Above a vehicle's rear axle this part roofs the steering gear and some electronics, and is also the floor of an equipment box. It rests on two bulkheads, 15 mm thick and 260 mm apart, each with M6 threads at ±220 mm across the vehicle. Lengths run from the first bulkhead's middle. The side plates below it are level from -12 to 272 mm, then fall at 39 degrees to -133 and at 44 degrees to 363. The box posts' near faces stand at -135 and 365 mm, and the box is 620 mm wide inside. At 130 mm it carries a computer of 4.8 kg (M6 feet at ±100 by ±110 mm) and, 205 and 200 mm to either side, two units under 1 kg with two M6 feet each: along and across, the first unit's are at (75, -235) and (185, -175) mm, the second's at (80, 160) and (180, 240) mm. Five leads of 4 to 6 mm come up near 35 mm along and 165 across. Shocks reach 5 g. Sixty a year.

The computer's weight falls between the bulkheads, so the flat has to bridge 260 mm. Units of 5.8 kg at 5 g press with 282 N. On a 2 mm sheet 619 mm wide that gives 18 N·m and 44 MPa, which 5052-H32 takes easily. At rest it sags by less than a millimetre.

Two bends turn the ends down along the side plates. They shed water from the gear below and stiffen the flat's edges. Both have a 3 mm inside radius and lie just beyond the bulkheads, so the screws clamp flat metal.

I cut it by laser with all its holes and fold it on the brake, then powder coat it. The four M6 holes over the bulkheads and those for the units' feet are 6.6 mm. The leads share one 34 mm hole, which takes a rubber grommet.

CAD program (FreeCAD, mm):

```python
"""Rear cover.

x runs along the vehicle, with the first bulkhead's middle at x = 805; y runs across it, 0 in the middle; z points up, with the bulkheads' tops at z = 496.
"""

import math
import FreeCAD as App
import Part
from FreeCAD import Vector

CLEAR = {3: 3.4, 4: 4.5, 5: 5.5, 6: 6.6, 8: 9, 10: 11, 12: 13}
BOTH = (1, -1)
RAIL_H = 150
DECK_LOW = 220
DECK_TOP = DECK_LOW + RAIL_H
DECK_X = 640
SKIN_T = 4
PANEL_T = 2
SKIN_TOP = DECK_TOP + SKIN_T
MODULE_Y, MODULE_END = 310, 1200
BULKHEAD_X = (805, 1065)
MODULE_TOP = 496
CHEEK_X = (672, 1168)
COVER_SCREW_Y, COVER_R, COVER_RIDGE, COVER_FLANGE, COVER_SKIRT = 220, 3, (793, 1077), 598, 325
COVER_B_LINE = [(COVER_FLANGE, SKIN_TOP), (DECK_X, SKIN_TOP), (COVER_RIDGE[0], MODULE_TOP), (COVER_RIDGE[1], MODULE_TOP), (MODULE_END, SKIN_TOP + 2), (MODULE_END, COVER_SKIRT)]


def cover_z(x):
    """The underside of an axle cover at x."""
    (x0, z0), (x1, z1) = next((a, b) for a, b in zip(COVER_B_LINE, COVER_B_LINE[1:]) if a[0] <= x <= b[0])
    return z0 + (z1 - z0) * (x - x0) / (x1 - x0)


COVER_A_LINE = [(x, cover_z(x)) for x in (CHEEK_X[0] + 2, *COVER_RIDGE, CHEEK_X[1] - 2)]
# length, width and number of screws
COMPUTER = (220, 240, 4)
SWITCH = (130, 80, 2)
NAVIGATOR = (120, 100, 2)
COMPUTER_AT = (935, 0)
SWITCH_AT = (935, -205)
NAVIGATOR_AT = (935, 200)


def outline(points):
    """A closed outline through points (x, z, radius); a radius above 0 rounds that corner."""
    corners = [Vector(x, 0, z) for x, z, _ in points]
    ends, edges = [], []
    for k, corner in enumerate(corners):
        radius = points[k][2]
        if not radius:
            ends.append((corner, None, corner))
            continue
        back = (corners[k - 1] - corner).normalize()
        on = (corners[(k + 1) % len(corners)] - corner).normalize()
        half = back.getAngle(on) / 2
        reach = radius / math.tan(half)
        middle = corner + (back + on).normalize() * (radius / math.sin(half) - radius)
        ends.append((corner + back * reach, middle, corner + on * reach))
    for k, (start, middle, end) in enumerate(ends):
        edges.append(Part.LineSegment(ends[k - 1][2], start).toShape())
        if middle is not None:
            edges.append(Part.Arc(start, middle, end).toShape())
    return Part.Face(Part.Wire(edges))


def beside(line, distance):
    """A polyline moved to its left."""
    ways = [Vector(b[0] - a[0], b[1] - a[1], 0).normalize() for a, b in zip(line, line[1:])]
    lefts = [Vector(-w.y, w.x, 0) for w in ways]
    shifts = [lefts[0], *((a + b) * (1 / (1 + a.dot(b))) for a, b in zip(lefts, lefts[1:])), lefts[-1]]
    return [(p[0] + s.x * distance, p[1] + s.y * distance) for p, s in zip(line, shifts)]


def folds(line):
    """The angle at each corner of a polyline, positive to the left."""
    ways = [math.degrees(math.atan2(b[1] - a[1], b[0] - a[0])) for a, b in zip(line, line[1:])]
    return [(b - a + 180) % 360 - 180 for a, b in zip(ways, ways[1:])]


def fold(line, thickness, radius, width):
    """A folded sheet, `width` along y, whose underside follows a line of (x, z)."""
    turns = folds(line)
    under = [0, *(radius + thickness * (t > 0) for t in turns), 0]
    over = [0, *(radius + thickness * (t < 0) for t in turns), 0]
    points = [(*p, r) for p, r in zip(line, under)] + [(*p, r) for p, r in zip(beside(line, thickness), over)][::-1]
    profile = outline(points).translated(Vector(0, -width / 2, 0))
    return profile.extrude(Vector(0, width, 0))


def feet(unit, at=(0, 0)):
    """Where the screws go into an electrical unit from below."""
    length, width, screws = unit
    corners = [(1, 1), (-1, -1), (1, -1), (-1, 1)][:screws]
    return [(at[0] + a * (length / 2 - 10), at[1] + b * (width / 2 - 10)) for a, b in corners]


COVER_SCREWS_AT = [(x, s * COVER_SCREW_Y) for x in BULKHEAD_X for s in BOTH]
BOX_UNITS = [(COMPUTER, COMPUTER_AT), (SWITCH, SWITCH_AT), (NAVIGATOR, NAVIGATOR_AT)]
BOX_WAY, BOX_WAY_D = (840, 165), 34
COVER_A_CUTS = [(x, y, CLEAR[6]) for x, y in COVER_SCREWS_AT + [foot for unit, at in BOX_UNITS for foot in feet(unit, at)]] + [(*BOX_WAY, BOX_WAY_D)]

cover = fold(COVER_A_LINE, PANEL_T, COVER_R, 2 * MODULE_Y - 1)
# all the holes go through the flat top
holes = [Part.makeCylinder(d / 2, PANEL_T + 2, Vector(x, y, MODULE_TOP - 1)) for x, y, d in COVER_A_CUTS]
cover = cover.cut(holes)

result = cover
Part.show(result)
```
